A thin plastic cover on a robot's base needs a support where an M4 screw pulls it down to the deck. Heights are from the floor; the screw's axis is upright, 45 mm right of the robot's middle.
- Deck: top at 136 mm, with an M4 thread 7.9 mm deep on the axis.
- Cover: its underside is at 180 mm on the axis and falls outward by 2°. It has a 9 mm hole there, and the part is bonded to it.
- The screw is put in from above and tightened to about 500 N. It must not squeeze the cover.
- Cables pass nearby: stay within 15 mm of the axis.
- 120 a year.

The top must match a sloping, crowned surface, which a turned post could not do without a second cut. Printed from PA12 powder, the post gets that surface for nothing.

It is a round column 18 mm across, from the deck to the cover's underside. The screw's head doesn't sit on the cover. It goes down a 9 mm bore to a seat at 160 mm, 24 mm above the deck. A stock M4 × 30 screw then reaches 6 mm into the 7.9 mm thread, and the clamping stays below that seat, out of the cover.

Under the head, 500 N on about 23 mm² gives 22 MPa, which the nylon bears. The bore leaves a 4.5 mm wall, and that ring is the bonding face.

The part in CadQuery (millimetres):

```python
"""Right lid post."""

import cadquery as cq

WALL = 3  # formed ABS
LID_Z, LID_LEVEL_Y, LID_CROWN = 184, -170, 1250
INNER_LID_SCREW = (45, -153)
DECK_T = 7.94
DECK_Z = 128  # the casters' height
DECK_TOP = DECK_Z + DECK_T
LID_POST_Z = 160
CLEAR = {3: 3.4, 4: 4.5, 5: 5.5, 6: 6.6, 8: 9}

spot = (-INNER_LID_SCREW[0], INNER_LID_SCREW[1])

# the crowned underside of the lid, where it is level from front to back
lid_body = (
    cq.Workplane("XZ", origin=(0, 0, LID_Z - LID_CROWN))
    .circle(LID_CROWN - WALL)
    .extrude(-LID_LEVEL_Y)
)

screw_hole = (
    cq.Workplane("XY", origin=(*spot, LID_POST_Z))
    .circle(CLEAR[4] / 2)
    .extrude(100, both=True)
)
head_bore = cq.Workplane("XY", origin=(*spot, LID_POST_Z)).circle(4.5).extrude(30)

post = (
    cq.Workplane("XY", origin=(*spot, DECK_TOP))
    .circle(9)
    .extrude(LID_Z)
    .intersect(lid_body)
    .cut(screw_hole)
    .cut(head_bore)
)

result = post
```
